The face of a hand-held drone controller, 100,000 a year, carries everything the thumbs use. With x right, y up the face and z out from its top surface, a rear shell 146.4 mm wide, from y = −60 to 56.8, meets it at z = −21; a 105.5 × 67.2 × 3 mm display lies at (0, −21), front at z = −4.3; boards lie at z = −17, with holes at (±12.5, 43), (±26, 18.2) and (±56, 18.2), and at z = −8.6, with holes at (±59.2, 2.6) and (±59.2, −38.2). Two sticks pivot at (±42.2, 30.2, −9.5) under domes of 13.5 mm radius with 6.6 mm necks and must stop before 30°; keys sit at (0, 25), (±16.2, 25), (±64.9, 23.5 and 33.2) and (±59.2, −5.3, −17.8 and −30.3), two 25 × 10 mm keys in the sloping top corners, and USB-C and card sockets behind the left wall. Four screws come through the rear shell at (±58.5, −46.5) and (±25.5, 45). A screen surround 128.8 mm wide, from y = −56.2 to 12.6, is glued in at z = −3.3. A phone clamp 46 mm wide closes into the middle of the top edge, and its 34 mm slider runs in the rear shell with its top at z = −23. Five lamps 2.9 mm apart shine through the face at y = 38.6, and a sounder needs slots in the top edge.

Nearly every part of the controller takes its position from this shell, so the boards, display and keys all mount to one moulding and their tolerances do not add up. It is ABS with 1.6 mm walls, stiff enough for thumbs.

Each stick has a hole of 19.2 mm in a dished ring 3 mm high. The neck meets the hole's edge at 27.5°, so the shell and not the stick unit takes a hard push.

Bosses of 4 mm with 1.6 mm pilots end at the two board levels. The display lies in a pocket of 106 × 67.4 mm, and ribs carry that fit down to its back. Collars guide the upper keys so that they do not tilt.

Most features draw along z. The side sockets and the top-edge openings cannot, so one slide forms the left ports and a second the windows of both corner keys.

CAD program (build123d, mm):

```python
"""Controller front shell."""

import math
from functools import cache
from build123d import *

DRAFT, SHUT_OFF = 0.7, 3.2  # the second where the mould's halves shut on each other
LEAD_IN = 0.3
CASE_WALL, CASE_RIB = 1.6, 1.4
SHOULDER_START, SHOULDER_ANGLE = 37, 14  # the top edge falls toward each side
CASE_X = 73.2
CASE_Y = (-60, 56.8)
CASE_SPLIT = -21
CASE_PLAN = [(CASE_X, CASE_Y[0], 21), (CASE_X, CASE_Y[1] - (CASE_X - SHOULDER_START) * math.tan(math.radians(SHOULDER_ANGLE)), 6), (SHOULDER_START, CASE_Y[1], 8), (27, CASE_Y[1], 2), (24, 53.6, 2), (14.3, 53.6, 0.8), (12.5, 50.6, 2)]  # right half
DECK_X, BEVEL, SCREEN_Z = 54, 33, -2
SURROUND_X, SURROUND_Y, SURROUND_R, SURROUND_Z, FLOOR_Z = 64.4, (-56.2, 12.6), 17, -3.3, -4.8
DISPLAY, DISPLAY_Y, DISPLAY_Z = (105.5, 67.2, 3), -21, -4.3  # 4.3 inch module
DISPLAY_POCKET, DISPLAY_RIB_L, DISPLAY_RIB_X = (DISPLAY[0] + 0.5, DISPLAY[1] + 0.2), 12, 30  # its pocket, and the ribs that carry the pocket down to its back
STICK_X = 42.2
STICK_Y = 30.2
STICK_PIVOT = -9.5
STICK_RING_R = 13.3
STICK_RING_H = 3
STICK_HOLE_R = 9.6
STICK_RISE = 7.5
ROUND_KEY_X, ROUND_KEY_Y, ROUND_KEY_D, POWER_KEY_D, COLLAR_Z = 16.2, 25, 8.8, 10.8, -5
SIDE_KEY_X, SIDE_KEY_Y, SIDE_KEY, SIDE_COLLAR_Z = 64.9, (33.2, 23.5), (7, 7.2), -9.5
SCREEN_KEY_X, SCREEN_KEY_Y, SCREEN_KEY = 59.2, (-5.3, -17.8, -30.3), (6.8, 5.2)
SHOULDER_ALONG, SHOULDER_Z, SHOULDER_KEY = 14.5, -9.1, (25, 10, 5)
KEY_GAP = 0.25
LAMP_Y, LAMP_PITCH, LAMP_D, LAMPS = 38.6, 2.9, 1.2, 5
SOUND_X, SOUND_PITCH, SOUND_SLOT, SOUND_SLOTS = -28.8, 2.8, (1.3, 5), 3  # the sounder's slots in the top edge
CARD_SLOT, USB_SLOT, BLANK_PORT, RESET_HOLE = (-10.4, -11, 14.5, 2.4), (-25, -11.5, 9.2, 3.5), (13, -17.2, 9.4, 4.4), (-33.2, -10.6, 1.2)  # y, z, sizes
REBATE_X, REBATE_DEPTH, REBATE_Z = (24, 42), 0.45, -16.5  # the phone's edge stands in this rebate of the top edge, behind the shoulder keys
SLIDER_W = 34
SLIDER_Z = (-27.3, -23)
SLIDER_PLAY = 0.2
HOLD_DOWN_X, HOLD_DOWN_GAP = (14, 22), 0.5  # two blades of this shell keep the phone clamp's slider down until lips of the rear shell hold it
CASE_PILOT = 1.6
CASE_BOSS = 4
CASE_SCREWS = [(s * x, y) for x, y in ((58.5, -46.5), (25.5, 45)) for s in (1, -1)]
CONTROL_Z = STICK_PIVOT - STICK_RISE
CONTROL_SCREWS = [(s * x, y) for x, y in ((26, 18.2), (56, 18.2), (12.5, 43)) for s in (1, -1)]
RECEIVER_Z = -8.6
RECEIVER_SCREWS = [(s * SCREEN_KEY_X, y) for y in (2.6, -38.2) for s in (1, -1)]


def tan(degrees):
    return math.tan(math.radians(degrees))


def polar(r, degrees, x=0, y=0):
    return x + r * math.cos(math.radians(degrees)), y + r * math.sin(math.radians(degrees))


def outline(corners):
    """A face through corners (x, y), rounded where a corner is (x, y, radius)."""
    points = [Vector(*c[:2]) for c in corners]
    if sum(a.cross(b).Z for a, b in zip(points, points[1:] + points[:1])) < 0:
        return outline(corners[::-1])
    turns = []
    for k, corner in enumerate(corners):
        at, radius = points[k], corner[2] if len(corner) > 2 else 0
        back, on = (points[k - 1] - at).normalized(), (points[(k + 1) % len(points)] - at).normalized()
        half = math.radians(back.get_angle(on)) / 2
        reach = radius / math.tan(half)
        turns.append((at + back * reach, at + (back + on).normalized() * (radius / math.sin(half) - radius), at + on * reach) if radius else (at,))
    edges = []
    for turn, following in zip(turns, turns[1:] + turns[:1]):
        if len(turn) > 1:
            edges.append(Edge.make_three_point_arc(*turn))
        if (following[0] - turn[-1]).length > 1e-6:
            edges.append(Edge.make_line(turn[-1], following[0]))
    return Face(Wire(edges))


def inset(corners, by):
    """The same outline, so much smaller all round."""
    points = [Vector(*c[:2]) for c in corners]
    way = 1 if sum(a.cross(b).Z for a, b in zip(points, points[1:] + points[:1])) > 0 else -1
    moved = []
    for k, corner in enumerate(corners):
        a, b = (points[k] - points[k - 1]).normalized(), (points[(k + 1) % len(points)] - points[k]).normalized()
        at = points[k] + Vector(-a.Y - b.Y, a.X + b.X) * (way * by / (1 + a.dot(b)))
        radius = max(corner[2] - math.copysign(1, way * a.cross(b).Z) * by, 0.2) if len(corner) > 2 and corner[2] else 0
        moved.append((at.X, at.Y, radius))
    return moved


def both_sides(half):
    """A whole outline from its right half."""
    return [*half, *[(-c[0], *c[1:]) for c in half[::-1]]]


def box(x0, x1, y0, y1, r=0):
    return [(x0, y0, r), (x1, y0, r), (x1, y1, r), (x0, y1, r)]


def centred(x, y, w, h, r=0):
    return box(x - w / 2, x + w / 2, y - h / 2, y + h / 2, r)


def slab(corners, z0, z1, draft=0, plane=Plane.XY):
    """An outline at z0, drawn to z1; with draft it narrows on the way."""
    start = Pos(0, 0, z0) * outline(corners)
    if not draft:
        return plane * Solid.extrude(start, (0, 0, z1 - z0))
    end = Pos(0, 0, z1) * outline(inset(corners, abs(z1 - z0) * tan(draft)))
    return plane * Solid.make_loft([start.outer_wire(), end.outer_wire()], ruled=True)


def across_y(corners, y0, y1):
    """An outline (x, z), drawn from y0 to y1."""
    return slab(corners, -y0, -y1, plane=Plane.XZ)


def across_x(corners, x0, x1, draft=0):
    """An outline (y, z), drawn from x0 to x1."""
    return slab(corners, x0, x1, draft, Plane.YZ)


def turned(corners, x=0, y=0, start=0, arc=360):
    """A section (radius, z) revolved about the upright through x, y."""
    return Pos(x, y) * Rot(0, 0, start) * Solid.revolve(Plane.XZ * outline(corners), arc, Axis.Z)


def post(x, y, z0, z1, d, draft=0):
    """A round boss or pin of diameter d at z0; with draft it thickens toward z1."""
    return turned([(0, z0), (d / 2, z0), (d / 2 + abs(z1 - z0) * tan(draft), z1), (0, z1)], x, y)


def pilot(x, y, mouth, floor, d):
    """A blind hole with a lead-in at its mouth."""
    return turned([(0, mouth), (d / 2 + LEAD_IN, mouth), (d / 2, mouth + math.copysign(LEAD_IN, floor - mouth)), (d / 2, floor), (0, floor)], x, y)


def two(shape, plane=Plane.XZ):
    return [shape, shape.mirror(plane)]


SUB, BOTH = Mode.SUBTRACT, Mode.INTERSECT
ALONG_X = Rot(0, 90, 0)
SURROUND_PLAN = both_sides([(SURROUND_X, SURROUND_Y[0], SURROUND_R), (SURROUND_X, 5.5, 9), (DECK_X + 0.6, SURROUND_Y[1], 3)])
STICKS = {"left": -STICK_X, "right": STICK_X}
ROUND_KEYS = [(-ROUND_KEY_X, ROUND_KEY_Y), (ROUND_KEY_X, ROUND_KEY_Y)]
KEY_SEATS = [(x, y, ROUND_KEY_D) for x, y in ROUND_KEYS] + [(0, ROUND_KEY_Y, POWER_KEY_D)]
SIDE_KEYS = [(s * SIDE_KEY_X, y) for s in (-1, 1) for y in SIDE_KEY_Y]
SCREEN_KEYS = [(s * SCREEN_KEY_X, y) for s in (-1, 1) for y in SCREEN_KEY_Y]
LAMP_SPOTS = [((k - (LAMPS - 1) / 2) * LAMP_PITCH, LAMP_Y) for k in range(LAMPS)]
SHOULDER_X, SHOULDER_Y = polar(SHOULDER_ALONG, -SHOULDER_ANGLE, SHOULDER_START, CASE_Y[1] - 0.25)
SHOULDERS = [Pos(s * SHOULDER_X, SHOULDER_Y, SHOULDER_Z) * Rot(0, 0, -s * SHOULDER_ANGLE) * Rot(0, 0 if s > 0 else 180, 0) * Rot(-90, 0, 0) for s in (-1, 1)]


def deck(w=0):
    """The raised upper face, which falls toward both sides."""
    fall = -SCREEN_Z / (SURROUND_X - DECK_X)
    return across_y(both_sides([(DECK_X + 22, -30), (DECK_X + 22, -22 * fall - w), (DECK_X, -w)]), 2, 70)


def case_plan(w=0):
    return inset(both_sides(CASE_PLAN if not w else CASE_PLAN[:3] + [corner[:2] for corner in CASE_PLAN[3:]]), w)


@cache
def case_body(w=0):
    top, fall = inset(box(-SURROUND_X, SURROUND_X, SURROUND_Y[0], 110, SURROUND_R), -0.2), 14
    with BuildPart() as body:
        add(slab(inset(top, -fall / tan(BEVEL)), SCREEN_Z - fall - 1.2 * w, SCREEN_Z + 3 - 1.2 * w, 90 - BEVEL))
        add(slab(box(-100, 100, -100, 120), -30, SCREEN_Z - fall - 1.2 * w))
        add(slab(box(-100, 100, -100, 120), SCREEN_Z - w, 10) - deck(w), mode=SUB)
        add(slab(case_plan(w), CASE_SPLIT - w, 1, 1), mode=BOTH)
    return body.part


def side_window(y, z, w, h, r, depth=2.4):
    """In the left wall, formed by a slide."""
    return across_x(inset(centred(y, z, w, h, r), -0.06), -CASE_X - 2, -CASE_X + depth, 1)


def ports():
    y, z, d = RESET_HOLE
    return [side_window(*CARD_SLOT, 0.4), side_window(*USB_SLOT, 1.6), side_window(*BLANK_PORT, 1.2, 0.5), Pos(0, y, z) * ALONG_X * post(0, 0, -CASE_X - 2, -CASE_X + 2.4, d)]


def shoulder_windows():
    """Both are formed by one slide, which draws along y."""
    width = (SHOULDER_KEY[0] + 2 * KEY_GAP) * math.cos(math.radians(SHOULDER_ANGLE)) + CASE_WALL * tan(SHOULDER_ANGLE)
    window = slab(centred(SHOULDER_X - 0.2, SHOULDER_Z, width, SHOULDER_KEY[1] + 2 * KEY_GAP - 0.1, 1.6), 6 - SHOULDER_Y, -CASE_Y[1] - 2, -DRAFT, Plane.XZ)
    return two(window & SHOULDERS[1] * slab(centred(0, 0, 50, 30), -2.4, 20), Plane.YZ)


def sound_slots():
    """Formed by the slide of the shoulder windows"""
    return [slab(centred(SOUND_X - k * SOUND_PITCH, SHOULDER_Z, *SOUND_SLOT, 0.5), CASE_WALL + 1 - CASE_Y[1], -CASE_Y[1] - 2, -DRAFT, Plane.XZ) for k in range(SOUND_SLOTS)]


def key_holes():
    """Of the round keys and the side keys, through their collars."""
    return ([turned([(0, COLLAR_Z), (d / 2 + KEY_GAP, COLLAR_Z), (d / 2 + KEY_GAP + 0.07, -0.6), (d / 2 + 1.3, 0.05), (0, 0.05)], x, y) for x, y, d in KEY_SEATS]
            + [slab(inset(centred(x, y, *SIDE_KEY, 1.4), -KEY_GAP), SIDE_COLLAR_Z, 1, -DRAFT) for x, y in SIDE_KEYS])


def receiver_pilots():
    """They run through, and the screen surround covers them"""
    return [pilot(x, y, RECEIVER_Z, SURROUND_Z, CASE_PILOT) for x, y in RECEIVER_SCREWS]


def clamp_tab():
    """The top wall reaches down into the rear shell's slot for the phone clamp, over the slider"""
    low, half = SLIDER_Z[1] + SLIDER_PLAY, SLIDER_W / 2 + SLIDER_PLAY
    wall = slab(case_plan(), CASE_SPLIT, low) - slab(case_plan(CASE_WALL), CASE_SPLIT, low)
    return wall & slab(box(-half, half, 40, 60), CASE_SPLIT, low, 1)


def hold_downs():
    """Over the slider's walls, between the two boards; the display's top edge lies against them"""
    edge = DISPLAY_Y + DISPLAY_POCKET[1] / 2
    return two(slab(box(*HOLD_DOWN_X, edge, edge + CASE_RIB), FLOOR_Z, SLIDER_Z[1] + HOLD_DOWN_GAP, 0.55), Plane.YZ)


def display_ribs():
    """One at each side of the display and two at its lower edge"""
    x, y = (size / 2 + CASE_RIB / 2 for size in DISPLAY_POCKET)
    plans = [centred(x, DISPLAY_Y, CASE_RIB, DISPLAY_RIB_L), centred(DISPLAY_RIB_X, DISPLAY_Y - y, DISPLAY_RIB_L, CASE_RIB)]
    return [rib for plan in plans for rib in two(slab(plan, FLOOR_Z, DISPLAY_Z - DISPLAY[2], DRAFT), Plane.YZ)]


def phone_rebates():
    """One on each side of the clamp"""
    floor = CASE_Y[1] - REBATE_DEPTH
    section = [(floor - 0.1, CASE_SPLIT - 1), (floor, REBATE_Z), (floor + 1, REBATE_Z + 1), (floor + 3, REBATE_Z + 1), (floor + 3, CASE_SPLIT - 1)]
    return two(across_x(section, 20, 50) & slab(box(*REBATE_X, floor - 2, floor + 2), CASE_SPLIT - 1, 0, SHUT_OFF), Plane.YZ)


def gate_relief():
    """Under the deck's edge, for the scar of the screen surround's gate"""
    return slab(box(-4, 4, SURROUND_Y[1] + 0.1, SURROUND_Y[1] + 2), -CASE_WALL, FLOOR_Z - 1, -SHUT_OFF)


def stick_ring(x, w=0):
    if w:
        return turned([(0, -3), (STICK_RING_R + 1.6, -3), (STICK_RING_R + 1.2, -1.5), (STICK_RING_R - 1, 0.9), (STICK_HOLE_R, 0.45), (0, 0.45)], x, STICK_Y)
    return turned([(0, -1), (STICK_RING_R + 3.6, -1), (STICK_RING_R + 3.5, 0.02), (STICK_RING_R + 1.5, 0.5, 3), (STICK_RING_R, STICK_RING_H, 0.5), (STICK_RING_R - 1.1, STICK_RING_H, 0.5), (STICK_HOLE_R + 0.5, 1.7), (0, 1.7)], x, STICK_Y)


@cache
def make_controller_front_shell():
    with BuildPart() as room:
        add(case_body(CASE_WALL))
        fillet([e for e in room.edges() if e.bounding_box().min.Y > 47 and e.bounding_box().min.Z > SCREEN_Z - CASE_WALL - 0.4], CASE_WALL / 2)
        add([stick_ring(x, CASE_WALL) for x in STICKS.values()])
        add(slab(inset(SURROUND_PLAN, -1.5), FLOOR_Z, 2, -1), mode=SUB)
        # collars of the keys, and screw bosses
        add([post(x, y, COLLAR_Z, 2, d + 2.8, 1) for x, y, d in KEY_SEATS], mode=SUB)
        add([slab(centred(s * 1.5, ROUND_KEY_Y + POWER_KEY_D / 2 + 2.3, 1.3, 1.8), COLLAR_Z - 1.6, 2, -DRAFT) for s in (1, -1)], mode=SUB)  # a fork for the power key's lug
        add([slab(box(s * (SIDE_KEY_X - SIDE_KEY[0] / 2 - 1.5), s * CASE_X, SIDE_KEY_Y[1] - SIDE_KEY[1] / 2 - 1.5, SIDE_KEY_Y[0] + SIDE_KEY[1] / 2 + 1.5), SIDE_COLLAR_Z, 2, -1) for s in (1, -1)], mode=SUB)
        add([post(x, y, CASE_SPLIT + 0.6, 2, CASE_BOSS, DRAFT) for x, y in CASE_SCREWS], mode=SUB)
        add([post(x, y, CONTROL_Z, 2, CASE_BOSS, DRAFT) for x, y in CONTROL_SCREWS], mode=SUB)
        add([post(x, y, RECEIVER_Z, 2, CASE_BOSS, DRAFT) for x, y in RECEIVER_SCREWS], mode=SUB)
    with BuildPart() as shell:
        add(case_body())
        add([stick_ring(x) for x in STICKS.values()])
        add(room.part, mode=SUB)
        add(slab(inset(SURROUND_PLAN, -0.2), SURROUND_Z, 2, -1), mode=SUB)
        add(slab(centred(0, DISPLAY_Y, *DISPLAY_POCKET, 0.3), FLOOR_Z - 1, SURROUND_Z + 0.1) & slab(box(-60, 60, -60, SURROUND_Y[1] + 0.15), -10, 0), mode=SUB)
        add([post(x, STICK_Y, -2, 5, 2 * STICK_HOLE_R) for x in STICKS.values()], mode=SUB)
        add(key_holes(), mode=SUB)
        add([slab(inset(centred(x, y, *SCREEN_KEY, 1.4), -KEY_GAP), FLOOR_Z - 1, 0) for x, y in SCREEN_KEYS], mode=SUB)
        add([post(x, y, -3, 1, LAMP_D) for x, y in LAMP_SPOTS], mode=SUB)
        add([pilot(x, y, CASE_SPLIT + 0.6, CASE_SPLIT + 5.8, CASE_PILOT) for x, y in CASE_SCREWS] + [pilot(x, y, CONTROL_Z, CONTROL_Z + 5.1, CASE_PILOT) for x, y in CONTROL_SCREWS] + receiver_pilots(), mode=SUB)
        add([*ports(), *shoulder_windows(), *sound_slots(), *phone_rebates(), gate_relief()], mode=SUB)
        add([clamp_tab(), *hold_downs(), *display_ribs()])
    return shell.part


result = make_controller_front_shell()
```
